This part carries the left leg frame of a toy rover on its hull. Datum: x outward from the rover's middle plane, y rearward from the drive axle, z up from the floor, in mm.

- It drops from above into a hull slot, x 22.53 to 23.88 and y -17.15 to 12.75, with the hull's floor under it at z 11.6, rising to about 16 at both ends. The deck's underside is at z 47.5 at its lowest.
- Outside the slot the hull and deck walls leave a window, y -7.35 to 8.15 at its foot, z 12.35, and y -9.65 to 11.35 from z 36 to 42.75, with upper corners of radius 2.75. The part fills it with 0.15 of play all round.
- As it drops it passes a turning sleeve at y 0, z 14.25, which tapers from 4.7 across at its inner end to 4.5 here.
- The frame's key, 5.8 (y) x 3.3 (z), enters at y -3.4, z 34.2. The frame's shoulder, 8.2 x 5.6, stops at x 33. Barbs on the key's front and rear catch behind a face at x 22.6.
- The key brings 300 N·mm of twist about x.
- Sunny windowsills, 60 °C; 100,000 a year.

The key's twist has to reach the hull without a screw. I make the part as a flange with an arm, moulded in ABS and drawn along the arm, so the key's hole needs no slide.

The flange is 1.2 mm thick and fills the slot with 0.15 mm to spare. A raised plate fills the window. It is hollowed from inside to a 1.2 mm face, except for its foot, which is solid up to z 17.9, and a collar round the key's hole, which gives the barbs their face at x 22.6.

The arm runs out to x 33, 8.2 x 5.6 mm at its root. Its socket is 5.9 x 3.4 mm for the first 5.8 mm, which locates the key closely. Behind that it widens slightly toward the inside, where the barbed prongs pass. Behind the socket's lead-in the arm's wall is about 1 mm: 300 / (2 x 30.7 x 1.0) = 5 MPa in shear, which is low for ABS.

An arch of 2.45 mm radius, open below, lets the plate drop over the sleeve with 0.2 mm of clearance each side.

The model, in CadQuery:

```python
"""Side plate left."""

import math
import cadquery as cq

WALL = 1.2
DRAFT = 0.7
LEAD_IN = 0.3
WHEEL_D = 28.5
WHEEL_R = WHEEL_D / 2
AXLE_Z = WHEEL_R
COLLAR_D = 4.7
COLLAR_WAY = COLLAR_D + 0.2  # through the hull's wall and the side plate
PLATE_OUTLINE = [(-7.2, 12.5), (8, 12.5), (11.2, 36), (11.2, 42.6), (-9.5, 42.6), (-9.5, 36)]
FLANGE_OUTLINE = [(-17, 16.6), (-13.6, 16.6), (-10.3, 12.5), (10.3, 12.5), (12.6, 15.4), (12.6, 46.3), (-17, 46.3)]  # inside the hull
FLANGE_X, PLATE_X = 22.6, 25.4
ARM_Y = -3.4
ARM_Z = 34.2
ARM_W = 8.2
ARM_H = 5.6
ARM_END = 33
KEY_W = 5.8
KEY_H = 3.3
KEY_PLAY = 0.1
KEY_SEAT = 5.8
LEG_R = 0.5
PLATE_R = 2.6


def side(x, y=0, z=0):
    return cq.Workplane("YZ", origin=(x, y, z))


def key_outline(x, grow):
    return side(x, ARM_Y, ARM_Z).rect(KEY_W + grow, KEY_H + grow)


def make_recess():
    depth = PLATE_X - WALL - FLANGE_X
    foot = AXLE_Z + COLLAR_WAY / 2 + WALL
    recess = (
        side(FLANGE_X)
        .polyline(PLATE_OUTLINE)
        .close()
        .offset2D(-WALL, "intersection")
        .extrude(depth)
        .edges("|X")
        .edges(">Z")
        .fillet(PLATE_R - WALL)
    )
    above_axle = cq.Workplane(origin=(FLANGE_X, -20, foot)).box(depth, 40, 60 - foot, centered=False)
    # the key's barbs catch on it
    collar = cq.Workplane(origin=(FLANGE_X, -20, ARM_Z - ARM_H / 2 - 0.2)).box(
        depth, 20 + ARM_Y + ARM_W / 2 + 0.2, ARM_H + 0.4, centered=False
    )
    return recess.intersect(above_axle).cut(collar)


def make_side_plate_left():
    flange = side(FLANGE_X).polyline(FLANGE_OUTLINE).close().extrude(WALL).edges("|X").fillet(0.6)
    window = (
        side(FLANGE_X + WALL)
        .polyline(PLATE_OUTLINE)
        .close()
        .extrude(PLATE_X - FLANGE_X - WALL)
        .edges("|X")
        .edges(">Z")
        .fillet(PLATE_R)
    )
    plate = flange.union(window).cut(make_recess())

    arm_outline = cq.Sketch().rect(ARM_W, ARM_H).vertices().fillet(LEG_R)
    arm = side(PLATE_X, ARM_Y, ARM_Z).placeSketch(arm_outline).extrude(ARM_END - PLATE_X, taper=DRAFT)
    plate = plate.union(arm)

    key_seat = key_outline(ARM_END, KEY_PLAY).extrude(-KEY_SEAT)
    lead_in = key_outline(ARM_END, KEY_PLAY + 2 * LEAD_IN).extrude(-2 * LEAD_IN, taper=30)
    # widens from the key's seat toward the flange
    way = ARM_END - KEY_SEAT - FLANGE_X
    widening = 2 * way * math.tan(math.radians(DRAFT))
    barb_way = key_outline(FLANGE_X, 2 * KEY_PLAY + widening).extrude(way, taper=DRAFT)
    plate = plate.cut(key_seat).cut(lead_in).cut(barb_way)

    # straddles the axle's sleeve
    r = COLLAR_WAY / 2
    arch = (
        side(FLANGE_X)
        .moveTo(-r, 0)
        .lineTo(-r, AXLE_Z)
        .threePointArc((0, AXLE_Z + r), (r, AXLE_Z))
        .lineTo(r, 0)
        .close()
        .extrude(PLATE_X - FLANGE_X)
    )
    return plate.cut(arch)


result = make_side_plate_left()
```
